The waist belt of a powered suit must not slip along the hip frame. Your part holds it there, one on each side, so twenty a year.

On the frame's inside is an upright flat, 38 mm high and 20 mm long, with two M3 threaded inserts on its centreline, 20 mm apart, one above the other. The belt is webbing 38 mm wide and 1.2 mm thick. It crosses the flat lengthwise, and has a hole for each screw. A 5 mm soft pad and then the wearer lie over it, so nothing may stand more than 5 mm off the flat or have a hard edge.

If both hips push 15 N m the same way, the belt holds 30 N m at 90 mm above the hip axis. That is 333 N, or about 170 N a side. Expect sweat and frequent refitting of the belt.

A flat bar over the webbing is enough: 38 x 20 x 3 mm, the full width of belt and flat. Tightened, it squeezes the webbing from 1.2 to about 1 mm, so its top stands 4 mm off the frame, inside the 5 mm allowed.

The screws pass through the belt as well. Even if the grip slips, each of the two holds 85 N directly.

Both heads are countersunk flush, because the wearer's hip lies behind a thin pad. The long edges that the belt runs over are rounded to 1.3 mm, underneath so that they don't cut the webbing, and on top so that they aren't felt. That alone would leave the two 20 mm ends with sharp edges, which the brief rules out next to the wearer, so the edges round both ends are rounded as well, to 1 mm.

PA12 doesn't corrode in sweat. Printed flat from powder, the bar needs no tool and no further work on its edges.

The part in FreeCAD (millimetres):

```python
"""Belt clamp. X runs up the frame, z toward the wearer; z = 0 is the face that lies on the webbing."""

import FreeCAD as App
import Part
from FreeCAD import Vector

BELT_WIDE = 38
BELT_CLAMP = (BELT_WIDE, 20, 3)
BELT_SCREW_PITCH = 20
SUNK = {2: (4.5, 2.4), 3: (6.8, 3.4), 4: (9, 4.5)}  # ISO 10642 screws: countersink and clearance hole


def countersink(size, depth):
    """The room of a countersunk screw: its head's top at z = 0, its shank toward -z."""
    head, hole = SUNK[size][0] / 2, SUNK[size][1] / 2
    shank = Part.makeCylinder(hole, depth + hole - head, Vector(0, 0, -depth))
    cone = Part.makeCone(hole, head, head - hole, Vector(0, 0, hole - head))
    above = Part.makeCylinder(head, 1)
    return shank.multiFuse([cone, above])


BELT_SCREWS = [(-BELT_SCREW_PITCH / 2, 0), (BELT_SCREW_PITCH / 2, 0)]
CLAMP_EDGE, CLAMP_END_EDGE = 1.3, 1  # radii: the long edges, which the belt runs over; the edges round both ends

clamp = Part.makeBox(*BELT_CLAMP, Vector(-BELT_CLAMP[0] / 2, -BELT_CLAMP[1] / 2, 0))
clamp = clamp.makeFillet(CLAMP_EDGE, [e for e in clamp.Edges if abs(e.CenterOfMass.x) < 0.01])
clamp = clamp.makeFillet(
    CLAMP_END_EDGE, [e for e in clamp.Edges if abs(e.CenterOfMass.x) > BELT_CLAMP[0] / 2 - 0.01]
)
for x, y in BELT_SCREWS:
    clamp = clamp.cut(countersink(3, 5).translated(Vector(x, y, BELT_CLAMP[2])))

result = clamp
Part.show(result)
```
